When its power is cut, a robot's claw must stay shut on the bamboo. A pawl does this by catching a ratchet on the jaw. Datum: the pawl's own pivot, a 4 mm pin; y is horizontal and z is up.

- The jaw turns about y = -18, z = 35.5. Its ratchet has a radius of 33.5 mm, a 4° pitch and radial faces 1.2 mm deep. Opening drives the lowest teeth toward +y.
- The pawl must catch between 9° before and 3° past the point straight below the jaw's pivot.
- Load: 115 N along the ratchet's rim.
- A 2.5 mm coil spring at y = -9 pushes up with about 0.3 N.
- To release, a servo's arm rises under the pawl at y = 9, from about z = 3.8, and turns it by 6.5°. The teeth must then be clear.
- A second pawl runs alongside, at a 5 mm pitch. The floor is at z = -6.3 below the teeth, at -5.7 from y = -11.5 on, and at -3.5 from y = 5 on.
- 4 a year.

With so weak a spring, the load itself has to keep the pawl in. The mean line of thrust passes about 1.6 mm above the pin, so opening the jaw turns the teeth further into the ratchet.

Four teeth share the 115 N. Each bears on roughly 1.05 × 4.8 mm, or 5.7 MPa, and one tooth alone would see 23 MPa. The 4.8 mm thickness leaves 0.2 mm to the neighbouring pawl. The 4.1 mm bore is drilled after printing, in a hub 8 mm across.

A tail rises behind the pin to a round knob at y = 9, which the servo's arm lifts. At 6.5° the nearest tooth moves about 1.8 mm, 0.6 mm more than the ratchet's depth. A pocket in the underside, between teeth and pin, holds the spring's upper end.

The pawl prints flat in solid PETG, so that the thrust runs along the layers and the teeth are drawn in outline.

The model, in CadQuery:

```python
"""Long pawl."""

from math import cos, degrees, radians, sin
import cadquery as cq

PUSH = 0.2
CLOSE = 0.1  # play of machined faces that run
GAP = 0.5  # between pieces that pass each other
MICRO_ARM_WIDTH = 3.5
PIVOT_Y = 21
PIVOT_Z = 49
RATCHET_R = 33.5
RATCHET_DEPTH = 1.2
RATCHET_LAND = 0.5
RATCHET_PITCH = 4
PAWL_Y = -3
PAWL_Z = 13.5
PAWL_THICK = 4.8
PAWL_HUB_R = 4
PAWL_NOSE = 3
PAWL_FIRST, PAWL_TEETH, PAWL_GAP = -9, 4, 0.15
PAWL_TAIL, PAWL_KNOB_R = 9, 1.75
PAWL_RIDE = (0.4, 3.7)
PAWL_PIN = (4, 20)
MICRO_AT = (-21.3, 13.5, 15)
LIFTER_WALL = 1.2
SPRING_D = 2.5
SPRING_FITTED = 6
SPRING_ARM = 9
SPRING_Z = 7


def polar(radius, angle):
    return (radius * cos(radians(angle)), radius * sin(radians(angle)))


def ratchet_teeth(first, count, lift=0.0):
    """Corners of a row of ratchet teeth, whose steep faces stand at first degrees past straight down and on from there."""
    land, root = degrees(RATCHET_LAND / RATCHET_R), RATCHET_R - RATCHET_DEPTH
    tooth = ((root, land - RATCHET_PITCH), (RATCHET_R, -land), (RATCHET_R, 0), (root, 0))
    return [polar(r + lift, first + RATCHET_PITCH * k + angle - 90) for k in range(count) for r, angle in tooth]


PAWL_BORE = PAWL_PIN[0] + CLOSE
LIFTER_WIDTH = MICRO_ARM_WIDTH + 2 * LIFTER_WALL
stagger = 0
ride = PAWL_RIDE[0]

first = PAWL_FIRST + stagger + degrees(PAWL_GAP / RATCHET_R)
teeth = ratchet_teeth(first, PAWL_TEETH + 1, lift=PAWL_GAP)[2:-1]
back = [polar(RATCHET_R + GAP, angle - 90) for angle in (10, 15, 20)]
edge = [(y - PIVOT_Y - PAWL_Y, z + PIVOT_Z - PAWL_Z) for y, z in teeth + back]
knob = MICRO_AT[2] - PAWL_Z + LIFTER_WIDTH / 2 + PAWL_KNOB_R

arm = edge[::-1] + [
    (edge[0][0], edge[0][1] - PAWL_NOSE),
    (edge[0][0] + 2 * PAWL_NOSE, -PAWL_HUB_R),
    (0, -PAWL_HUB_R),
    (0, PAWL_HUB_R - GAP),
]
tail = [
    (-1, PAWL_HUB_R - GAP),
    (PAWL_HUB_R - 1, 0),
    (PAWL_TAIL - 3, knob - 1),
    (PAWL_TAIL, knob - 1),
    (PAWL_TAIL - GAP, knob + PAWL_KNOB_R - CLOSE),
]
spring_top = SPRING_Z + SPRING_FITTED - PAWL_Z + SPRING_ARM * sin(radians(ride))
spring_hole = (
    cq.Workplane("XY", origin=(PAWL_THICK / 2, -SPRING_ARM, spring_top))
    .circle(SPRING_D / 2 + PUSH)
    .extrude(-SPRING_FITTED)
)

result = (
    cq.Workplane("YZ")
    .circle(PAWL_HUB_R)
    .extrude(PAWL_THICK)
    .union(cq.Workplane("YZ").polyline(arm).close().extrude(PAWL_THICK))
    .union(cq.Workplane("YZ").polyline(tail).close().extrude(PAWL_THICK))
    .union(cq.Workplane("YZ").moveTo(PAWL_TAIL, knob).circle(PAWL_KNOB_R).extrude(PAWL_THICK))
    .cut(cq.Workplane("YZ").circle(PAWL_BORE / 2).extrude(PAWL_THICK))
    .cut(spring_hole)
)
```
